A wheeled carriage, 245 mm long and about 12 kg, slides along the slotted rails of a solar panel cleaning robot and is clamped where the row of panels ends. This part runs in the slot on one side and carries it. Measured from the carriage's low face, two angle cleats, 3 mm thick, meet the rail's side with M5 holes at -16 and 261 mm; a box overhead hides everything up to 310 mm. The slot has a 6.2 mm mouth and 1.6 mm lips, is 11 mm wide behind them to a depth of 3.3 mm from the rail's side, narrows from there at 45 degrees to a floor 5.4 mm wide at 6.1 mm, and may be 0.2 mm off size. Hold 30 N along the rail on each side, in dust; 600 a year.

The bar must slide when loose and grip when clamped. Its 10 mm flange runs behind the lips, and its nose rises 2.1 mm through them, 0.5 mm more than their thickness. The cleats therefore tighten against the nose and not the rail, and the carriage stays free even where the extrusion is 0.2 mm off. The nose is 5.8 mm wide for 0.2 mm of play a side.

Two M5 threads meet the cleats, 277 mm apart. Two more, at 320 and 336 mm, take set screws that press on the slot's floor; they lie past the box, where a key reaches them. Even at 500 N each, rubbing at screw and lip with 0.15, they hold 2 × 2 × 0.15 × 500 = 300 N against the 30 N needed.

That layout makes the bar 370 mm long. It is milled from C45 for the sake of the threads and zinc plated.

The part in FreeCAD (millimetres):

```python
"""Slide bar. x runs up the rail from the bar's middle, which lies 160 mm above the carriage's low face; z points out of the slot from the inside of its lips."""

import FreeCAD as App
import Part
from FreeCAD import Vector

SLOT_LIP = 1.6
SPLICE_W = 10
SPLICE_T = 3.3
SLIDE_BAR_L, SLIDE_AHEAD = 370, 25  # carries the carriage in an inner slot
SLIDE_PLAY, SLIDE_NOSE, SLIDE_BEVEL = 0.5, 5.8, 1.7  # bar and cleats run free of an extruded slot that is 0.2 off its size
SLIDE_RISE = SLOT_LIP + SLIDE_PLAY
SLIDE_CLAMPS = (320, 336)  # set screws, in the open behind the box
CLEAT_HOLE = 16
CARRIAGE = (99, 100, 20, 245)
SLIDE_MIDDLE = SLIDE_BAR_L / 2 - SLIDE_AHEAD
SLIDE_SCREWS = [y - SLIDE_MIDDLE for y in (-CLEAT_HOLE, CARRIAGE[3] + CLEAT_HOLE, *SLIDE_CLAMPS)]
length = SLIDE_BAR_L
screws = SLIDE_SCREWS
rise = SLIDE_RISE
nose = SLIDE_NOSE
bevel = SLIDE_BEVEL

half = [(SPLICE_W / 2 - bevel, -SPLICE_T), (SPLICE_W / 2, bevel - SPLICE_T), (SPLICE_W / 2, 0), (nose / 2, 0), (nose / 2, rise)]
outline = half + [(-u, v) for u, v in half[::-1]]
points = [Vector(-length / 2, u, v) for u, v in outline]
profile = Part.Face(Part.makePolygon(points + points[:1]))
bar = profile.extrude(Vector(length, 0, 0))
holes = [Part.makeCylinder(2.5, SPLICE_T + rise + 2, Vector(x, 0, -SPLICE_T - 1)) for x in screws]
bar = bar.cut(holes)

result = bar
Part.show(result)
```
